Inside a robot joint, cables pass through a motor shaft that spins at 3,430 rpm. Something fixed must keep them apart.

Distances run forward from the rear stop, along the joint's axis.

- Rear holder: a 29.76 mm bore from 0 to 3.5 mm, with a lip of 28 mm bore behind it. It alone holds the part.
- Spinning shaft: 32 mm bore, from 4.3 to 101.5 mm.
- Front bush: turns with the next link at up to 170°/s. Its bore is 30.0 mm from 102.5 to 111 mm, closed there by a lip of 28 mm bore. The bush is pressed into that link with 0.08 mm of interference, which narrows the 30.0 mm to about 29.92 mm. It steadies the part but must not bind.
- Inside: up to fifteen lines of 3.5 to 4 mm, which twist and slide a little.
- Grease may reach the outside.
- Quantity: 600 a year.

Between the shaft's 32 mm bore and the cables there is room for a thin wall only. Drawn stainless tube, 30 mm outside with a 1 mm wall, leaves 1 mm of air to the shaft and a 28 mm way for the cables. Fifteen lines fill about 28% of it. Plastic this thin would be stiff enough: over a free length of about 100 mm, an acetal tube takes some 1,300 N at its middle to bend 1 mm to the shaft. But plastic creeps, so its press fit in the rear holder, which alone holds the part, would slacken. Stainless keeps its fit and needs no coating that cables could rub off.

The tube is sawn to length and only its ends are turned, to 29.8 mm. That skims off the stock's own tolerance where it matters: 0.04 mm of interference in the rear holder and about 0.12 mm of play in the front bush, once that is pressed into its link. The length is 110.7 mm, so the front end stops 0.3 mm short of the bush's lip. Both ends meet lips of the same 28 mm bore, which are level with the tube's bore but don't cover its edges. A drawn tube's bore varies by a tenth or so and the front end has play, so an edge can stand proud where the cables slide: at the front by about 0.05 + 0.06 = 0.11 mm. Left sharp, it could cut the cables, so both of the tube's inner edges have a 0.3 mm chamfer, free of burrs. The lips' edges that face the tube can stand proud too, and their designers are asked for a 0.2 mm chamfer there.

The part in build123d (millimetres):

```python
"""Cable tube 40. It lies along z with its front end up; the rear stop, from which the brief measures, is at z = -65.5."""

from functools import cache
from types import SimpleNamespace as Sizes
from build123d import *

A40 = Sizes(size=40, od=170, ring=28, length=33, brim=4, brim_bore=140, circle=158, out_circle=120, pilot=132, m=6, bolt=50, keeper=35, out_bolt=20, web=12, land=18, port=40.5, port_m=5,
            flex=100, wave=10, wave_bore=40, wave_circle=52, wave_m=5, wave_bolt=14, flange=10, body=144, stator=126, magnets=80, yoke=72, stack=22, field=11, coil=6, rear_m=4,
            shaft=40, bore=32, bearing=52, seal=47, clip=(37.5, 1.75), tube=30, nose_seal=47, board_x=15)
A32 = Sizes(size=32, od=142, ring=23.6, length=27.9, brim=3.6, brim_bore=114, circle=132, out_circle=99, pilot=110, m=5, bolt=40, keeper=30, out_bolt=16, web=9, land=17, port=34, port_m=5,
            flex=80, wave=8.6, wave_bore=32, wave_circle=44, wave_m=4, wave_bolt=12, flange=8, body=120, stator=104, magnets=66, yoke=59, stack=16, field=9, coil=4, rear_m=4,
            shaft=35, bore=26, bearing=47, seal=42, clip=(33, 1.5), tube=24, nose_seal=42, board_x=10)
A25 = Sizes(size=25, od=110, ring=19.5, length=22, brim=3.4, brim_bore=88, circle=102, out_circle=76, pilot=84, m=4, bolt=35, keeper=25, out_bolt=12, web=7, land=14, port=27.4, port_m=4,
            flex=61, wave=6.3, wave_bore=24, wave_circle=33, wave_m=3, wave_bolt=8, flange=8, body=92, stator=78, magnets=48, yoke=42, stack=12, field=7, coil=4.7, rear_m=3,
            shaft=25, bore=19, bearing=37, seal=32, clip=(23.9, 1.2), tube=17, nose_seal=32, board_x=0)
SEAL_W = 4
STACK_TOP = -11
WINDING = 4.5
WINDING_AIR = 1.5
CHAMBER = 7
LID = 3.5
LID_HUB = 2
TUBE_WALL = 1
TUBE_SKIM = 0.2
LIP = 2
BUSH_PLAY = 0.2
for a in (A40, A32, A25):
    a.wave_top = a.length - 1.5
    a.wave_low = a.wave_top - a.wave
    a.stack_low = STACK_TOP - a.stack
    a.brake_top = a.stack_low - WINDING - WINDING_AIR
    a.field_top = a.clip_top = a.brake_top - 7
    a.field_low = a.field_top - a.field
    a.back = a.field_low + 4.5
    a.key_low = a.brake_top - 5
    a.lid = a.field_low - CHAMBER
    a.rear = a.lid - LID
    a.shaft_end = a.lid + LID_HUB + 0.8
    a.rear_circle = (a.body + a.stator) / 2
    a.exit_circle = a.stator - 10
    a.nose_top = a.length + SEAL_W - 1
    a.bush_low = a.length + SEAL_W
    a.bush_top = a.length + a.web + 2.5
    a.tube_top = a.bush_top - LIP - 0.3
    a.stator_screw = 6 if a.body - a.stator < 17 else 8
OUTLET = Sizes(d=15.1, length=14, socket=(0, 2.5), socket_d=8, air=[(-2.9, -4.2), (2.9, -4.2)], barb=7)  # the user's wires and air end in the flange's centre


def outline(corners, plane=Plane.XY):
    """A polygon; a third number rounds that corner."""
    with BuildSketch() as s:
        with BuildLine():
            Polyline([c[:2] for c in corners], close=True)
        make_face()
        for c in corners:
            if len(c) > 2:
                fillet(s.vertices().sort_by_distance((*c[:2], 0))[0], c[2])
    face = s.face()
    return plane * (face if face.normal_at().Z > 0 else -face)


def turned(profile, at=Plane.XY, mode=Mode.ADD):
    """Revolves a profile of (radius, height) about the plane's normal."""
    revolve(outline(profile, Plane(at.origin, at.x_dir, -at.y_dir)), Axis(at.origin, at.z_dir), mode=mode)


def tube_seat(a):
    return a.tube - TUBE_SKIM


def tube_profile(a, last=False):
    """Both ends are turned: the rear one for its press fit, the front one to run in the link's bush. The last axis' tube is shorter, and is bored to run on the flange's outlet. The inner edges are chamfered, so that they can't cut the cables."""
    r, seat_r, inside, low = a.tube / 2, tube_seat(a) / 2, a.tube / 2 - TUBE_WALL, a.rear + LIP
    rear = [(inside, low + 0.3), (inside + 0.3, low), (seat_r - 0.3, low), (seat_r, low + 0.6), (seat_r, a.lid + LID_HUB + 1), (r, a.lid + LID_HUB + 1.5)]
    if last:
        top, bored = a.bush_low - 0.5, (OUTLET.d + BUSH_PLAY) / 2
        return rear, [(r, top), (bored + 0.3, top), (bored, top - 0.6), (bored, top - OUTLET.length), (inside, top - OUTLET.length - 0.5)]
    return rear, [(r, a.bush_low - 1.5), (seat_r, a.bush_low - 1), (seat_r, a.tube_top - 0.6), (seat_r - 0.3, a.tube_top), (inside + 0.3, a.tube_top), (inside, a.tube_top - 0.3)]


@cache
def make_cable_tube(size, last=False):
    rear, front = tube_profile(BY_SIZE[size], last)
    with BuildPart() as p:
        turned(rear + front)
    return p.part


BY_SIZE = {a.size: a for a in (A40, A32, A25)}

result = make_cable_tube(40)
```
